A tracked mower carries each row of track rollers in a channel-shaped beam that sticks out from the hull's side. The beam needs a brace against bending upward.

Datum: the line where the beam's top meets the hull's side.
- Beam top: flat, 166 mm wide, 4 mm mild steel; both its long edges are bent down with an 8 mm outside radius.
- Hull side: upright, 4 mm mild steel.
- Load: one roller may carry half of a 355 kg machine, 1.74 kN, at 105 mm from the hull.
- The track returns overhead. From 35 mm outward its inner face is 77 mm above the beam; guide horns hang down to 57 mm between 79 and 131 mm out.
- Mud, stones and wet grass collect here.
- 800 a year.

The roller's load makes 1.74 kN × 105 mm = 183 N m at the hull. A flat triangular plate standing on the beam takes this in its own plane, so I laser cut it from 5 mm S235 and weld it to both neighbours. It needs no fold.

The upright edge is 70 mm high, which brings the push at the top of the weld to about 183 / 0.07 = 2.6 kN. The foot is 156 mm long and so ends 2 mm before the beam's outer edge starts to bend, where a weld would lose its flat seat. At the hull it bridges the other bend.

The sloping edge follows the room under the track. It is about 58 mm high at the track's inner edge and 39 mm at the first horn, some 18 mm clear of each. The outer end is left 5 mm high instead of running to a point that would burn away in welding.

The part in FreeCAD (millimetres):

```python
"""Beam gusset."""

import FreeCAD as App
import Part
from FreeCAD import Vector

PLATE = 5  # the gusset's thickness
HULL_Y = 300  # half the width, outside
BEAM_Y = 466
BEAM_W = BEAM_Y - HULL_Y

points = [(0, 0), (BEAM_W - 10, 0), (BEAM_W - 10, 5), (8, 70), (0, 70)]
outline = Part.makePolygon([Vector(-PLATE / 2, y, z) for y, z in points + points[:1]])
gusset = Part.Face(outline).extrude(Vector(PLATE, 0, 0))

result = gusset
Part.show(result)
```
